Job: join a rod to a lever in a toy's leg so that the rod turns freely and cannot come off.

Measure from the lever's near face, z = 0, with the rod's side positive. The rod's eye is 2.6 mm thick, has a 5.6 mm bore and is 8.2 mm across. It needs 0.15 mm of freedom on each side. The lever is 2.6 mm thick. Its seat is a 3.7 mm bore with eight small ribs that reach in to 3.53 mm and crush when something is pressed in.

The rod pulls sideways by up to 10 N. The customer assembles this with pliers, and however hard they squeeze, the rod must stay free. No grease. 100,000 pieces a year.

Hard squeezing must not clamp the rod, so the pin has a shoulder. Its 5.4 mm pivot is 2.9 mm long, 0.3 mm more than the rod's eye, and butts on the lever before the head can touch the rod. Beyond the shoulder a 3.6 mm spigot, 2.6 mm long, presses into the ribs and ends flush with the lever's far face.

The head is 6.8 mm across, which covers the 5.6 mm bore all round. It is 2.4 mm high to give the pliers a firm face, and a ring-shaped recess keeps it from being one thick lump. A 1.55 mm hole up the middle does the same for pivot and spigot, and limits sink marks in the ABS moulding.

A pull of 10 N acts 1.45 mm from the lever, so the spigot's root bends by 14.5 N·mm, or about 3 MPa.

CAD program (FreeCAD, mm):

```python
"""Lever pin. Its pivot butts on the lever, and is longer than the eye of the lever rod.

Here z = 0 is the underside of the head; the lever's near face is at z = -2.9.
"""

import FreeCAD as App
import Part
from FreeCAD import Vector
from math import radians, tan

DRAFT = 0.6
EDGE = 0.4  # rounding of eyes and bosses
LEAD = 0.3
GAP = 0.15  # end play between neighbours
PILOT_D = 1.55
LINK = 2.6  # thickness of an eye
PIVOT_D = 5.4
SPIGOT_D = 3.6
LEVER_PIN_D = 6.8
LEVER_PIN_HEAD = 2.4


def post(d, z0, z1, draft=0.0):
    """A round boss or hole of diameter d at z0 that narrows by the draft on its way to z1."""
    base = Vector(0, 0, z0)
    axis = Vector(0, 0, z1 - z0)
    height = abs(z1 - z0)
    if draft:
        return Part.makeCone(d / 2, d / 2 - height * tan(radians(draft)), height, base, axis)
    return Part.makeCylinder(d / 2, height, base, axis)


def peg(d, z0, z1):
    """A round boss with a lead-in at its end z1."""
    edge = z1 - LEAD if z1 > z0 else z1 + LEAD
    return post(d, z0, edge).fuse(post(d, edge, z1, 45))


shoulder = -LINK - 2 * GAP

head = post(LEVER_PIN_D, 0, LEVER_PIN_HEAD)
rim = [e for e in head.Edges if abs(e.CenterOfMass.z - LEVER_PIN_HEAD) < 1e-6]
head = head.makeFillet(EDGE, rim)
head = head.cut(post(LEVER_PIN_D - 2, LEVER_PIN_HEAD - 1.2, LEVER_PIN_HEAD))

pin = head.multiFuse([
    post(2.4, 0, LEVER_PIN_HEAD),
    peg(PIVOT_D, 0, shoulder),
    peg(SPIGOT_D, shoulder, shoulder - LINK),
]).removeSplitter()
pin = pin.cut(post(PILOT_D, 0, shoulder - LINK, -DRAFT))  # widens toward the open end

result = pin
Part.show(result)
```
